- Scale plate of a needle meter that shows vacuum pressure, with a second scale of 0 to 10 V.
- Datum: needle's axis, on the seats that carry the dial; y up.
- Needle: 52.5 mm long, 0.5 mm wide, sweep 50° to each side of upright, underside 1.3 mm above the seats.
- Pressure scale at least 70 mm long. Decades from 10⁻⁷ to 10⁻² mbar lie at 1.5, 6, 37.5, 64.5, 92 and 100° from the left end; finer marks follow the circuit's calibration. Volts are linear over the full sweep.
- A mirror strip fixed behind the dial must show between the scales, for reading without parallax.
- Case pocket: 89.8 x 65.8 mm, centred at (0, 22.5). Screws of 2.2 mm at (±26, 0).
- The movement fills x = ±19.5 up to y = 2.5. It already carries the needle when the dial is fitted. This is done outside the case; dial and movement then go into the pocket together, from the front.
- 2,000 a year, indoors behind a window.

Both scales share one needle, so their arcs run side by side with the mirror's opening between them. All arcs are centred 26.5 mm below the needle's axis. The pressure arc then passes 43.1 mm above the axis and is 80 mm long; an arc of that height round the axis itself would give 75 mm.

The mirror's opening is 2.4 mm wide and runs to 57.5° on each side, beyond the needle's sweep. At its ends 1.8 mm of metal still joins the upper part of the plate to the lower.

A notch 41 mm wide, open at the bottom, clears the movement by 1 mm. It also lets the dial slide in from above, under the fitted needle. The plate measures 89.4 x 65.4 mm, 0.2 mm less than the pocket on each side.

Aluminium sheet of 0.61 mm leaves 0.69 mm under the needle. One laser engraves the marks 0.3 mm deep and cuts the outline, so scale and edges agree. Thin paint and inked marks follow. Decade marks are 0.5 mm wide, the others 0.2 mm.

Without figures and units neither scale can be read, so they are engraved and inked like the marks, in straight strokes 0.2 mm wide. Figures 2 mm high, with exponents of 1.5 mm, give 10⁻⁷ to 10⁻² outside the pressure scale's decade marks and 0 to 10 inside the long volt marks. The units are 3 mm high and lie next to their own scales: mbar above the pressures, V below the volts.

The marks for 10⁻⁷ and 10⁻⁶ end only 4.2 mm apart, and each of these figures is 5.1 mm wide; centred on their marks, they would overlap by 0.9 mm. So 10⁻⁷ stands 1 mm to the left of its mark, along the arc, and 10⁻⁶ 1 mm to the right, which leaves 1 mm between them. 10⁻² stands 1 mm to the left of its mark, to keep clear of the plate's edge.

The part in CadQuery (millimetres):

```python
"""Dial."""

from math import cos, radians, sin, sqrt, tan
import cadquery as cq

M2_CLEAR = 2.4
METER_H = 72
METER_Y = 22.5
EAR_X = 17
DIAL_SCREW_X = 26
DIAL_W, DIAL_H, DIAL_T = 89.4, 65.4, 0.61
SWEEP = 100
ARC_DROP = 26.5
VOLT_R, PRESSURE_R, MIRROR_R, MIRROR_ANGLE = 65.7, 69.6, (66.4, 68.8), 57.5
TICK_W, BOLD_W, TICK_L, LONG_L, BOLD_L, TICK_DEPTH = 0.2, 0.5, 1.2, 2.3, 3, 0.3
DECADES = [1.5, 6, 37.5, 64.5, 92, 100]  # degrees from zero, 1e-7 to 1e-2 mbar
STEPS = [0, 3.5, 8.5, 11.5, 17, 22, 26.5, 30.5, 33, 35, 36.3, 42, 44.5, 49, 52, 54.5, 56.5, 58.5, 60.5, 62.5, 70, 76, 81, 84, 86, 87.5, 89, 90, 91, 97]
FIGURE_H, POWER_H, UNIT_H, FIGURE_OUT = 2, 1.5, 3, 1.6  # the last from a mark's end to the figure's middle
DECADE_SHIFTS = [-1, 1, 0, 0, 0, -1]  # along the arc: parts 1e-7 from 1e-6, and keeps 1e-2 off the edge
SIGN_PITCH = 3.5  # in steps of the grid below
STROKES = {  # corners of each line, x and y on a grid 2 wide and 4 high
    "-": ["02 22"], "0": ["00 20 24 04 00"], "1": ["04 14 10", "00 20"], "2": ["04 24 22 02 00 20"],
    "3": ["04 24 20 00", "02 22"], "4": ["04 02 22", "24 20"], "5": ["24 04 02 22 20 00"], "6": ["24 04 00 20 22 02"],
    "7": ["04 24 20"], "8": ["00 20 24 04 00", "02 22"], "9": ["22 02 04 24 20 00"],
    "m": ["00 02 22 20", "12 10"], "b": ["04 00 20 22 02"], "a": ["02 22 20 00 01 21"], "r": ["00 02 22"], "V": ["04 10 24"]}


def reach(angle, arc_r):
    """From the pointer's axis to an arc of the scale, at an angle from upright."""
    a = radians(angle)
    return sqrt(arc_r**2 - (ARC_DROP * sin(a)) ** 2) - ARC_DROP * cos(a)


def ticks():
    """Angle from upright, inner and outer radius, and width of each tick."""
    marks = [(k * SWEEP / 50, VOLT_R, -TICK_L if k % 5 else -LONG_L, TICK_W) for k in range(51)]
    marks += [(a, PRESSURE_R, TICK_L, TICK_W) for a in STEPS] + [(a, PRESSURE_R, BOLD_L, BOLD_W) for a in DECADES]
    return [(a - SWEEP / 2, *sorted(reach(a - SWEEP / 2, r) + more for more in (0, length)), w) for a, r, length, w in marks]


def scale_band(r0, r1, angle, depth):
    top = cq.Workplane("XY", origin=(0, 0, DIAL_T))
    wide = METER_H * tan(radians(angle))
    sector = top.polyline([(0, 0), (wide, METER_H), (-wide, METER_H)]).close().extrude(-depth)
    return top.center(0, -ARC_DROP).circle(r1).circle(r0).extrude(-depth).intersect(sector)


def lettering(text, height, angle, r, along=0, out=0, power=""):
    """Strokes of a text in line with the arcs; its middle lies along and out from a point at an angle and radius round the pointer's axis."""
    up = cq.Vector(0, 0, 1)
    x, y = r * sin(radians(angle)), r * cos(radians(angle))
    place = cq.Plane(cq.Vector(x, y, DIAL_T), cq.Vector(y + ARC_DROP, -x, 0), up)
    step, small = (height - TICK_W) / 4, (POWER_H - TICK_W) / 4
    signs = [(sign, step, k * SIGN_PITCH * step, 0) for k, sign in enumerate(text)]
    signs += [(sign, small, (len(text) * step + k * small) * SIGN_PITCH, 2 * step) for k, sign in enumerate(power)]
    left, low = along - (signs[-1][2] + 2 * signs[-1][1]) / 2, out - 2 * step
    strokes = cq.Workplane("XY")
    for sign, size, start, rise in signs:
        for line in STROKES[sign]:
            ends = [place.toWorldCoords((left + start + int(i) * size, low + rise + int(j) * size)) for i, j in line.split()]
            for a, b in zip(ends, ends[1:]):
                strokes.add(
                    cq.Workplane(cq.Plane((a + b) * 0.5, b - a, up))
                    .rect((b - a).Length + TICK_W, TICK_W)
                    .extrude(-TICK_DEPTH)
                )
    return strokes


dial = (
    cq.Workplane("XY")
    .center(0, METER_Y)
    .rect(DIAL_W, DIAL_H)
    .extrude(DIAL_T)
    .edges("|Z")
    .fillet(1)
    .faces(">Z")
    .workplane(origin=(0, 0, 0))
    .moveTo(0, 3.5 - METER_H / 2)
    .rect(2 * (EAR_X + 3.5), METER_H)  # room for the movement
    .cutThruAll()
    .pushPoints([(-DIAL_SCREW_X, 0), (DIAL_SCREW_X, 0)])
    .hole(M2_CLEAR)
    .cut(scale_band(*MIRROR_R, MIRROR_ANGLE, DIAL_T))
)

for r in (VOLT_R, PRESSURE_R):
    dial = dial.cut(scale_band(r - TICK_W / 2, r + TICK_W / 2, SWEEP / 2, TICK_DEPTH))

marks = cq.Workplane("XY")
for angle, inner, outer, width in ticks():
    marks.add(
        cq.Workplane("XY", origin=(0, 0, DIAL_T))
        .center(0, (inner + outer) / 2)
        .rect(width, outer - inner)
        .extrude(-TICK_DEPTH)
        .rotate((0, 0, 0), (0, 0, 1), -angle)
    )

for angle, shift, power in zip(DECADES, DECADE_SHIFTS, range(-7, -1)):
    angle -= SWEEP / 2
    marks.add(lettering("10", FIGURE_H, angle, reach(angle, PRESSURE_R) + BOLD_L, shift, FIGURE_OUT, str(power)))
for volts in range(11):
    angle = volts * SWEEP / 10 - SWEEP / 2
    marks.add(lettering(str(volts), FIGURE_H, angle, reach(angle, VOLT_R) - LONG_L, 0, -FIGURE_OUT))
marks.add(lettering("mbar", UNIT_H, 0, 51.5))  # each unit next to its own scale
marks.add(lettering("V", UNIT_H, 0, 28))

result = dial.cut(marks)
```
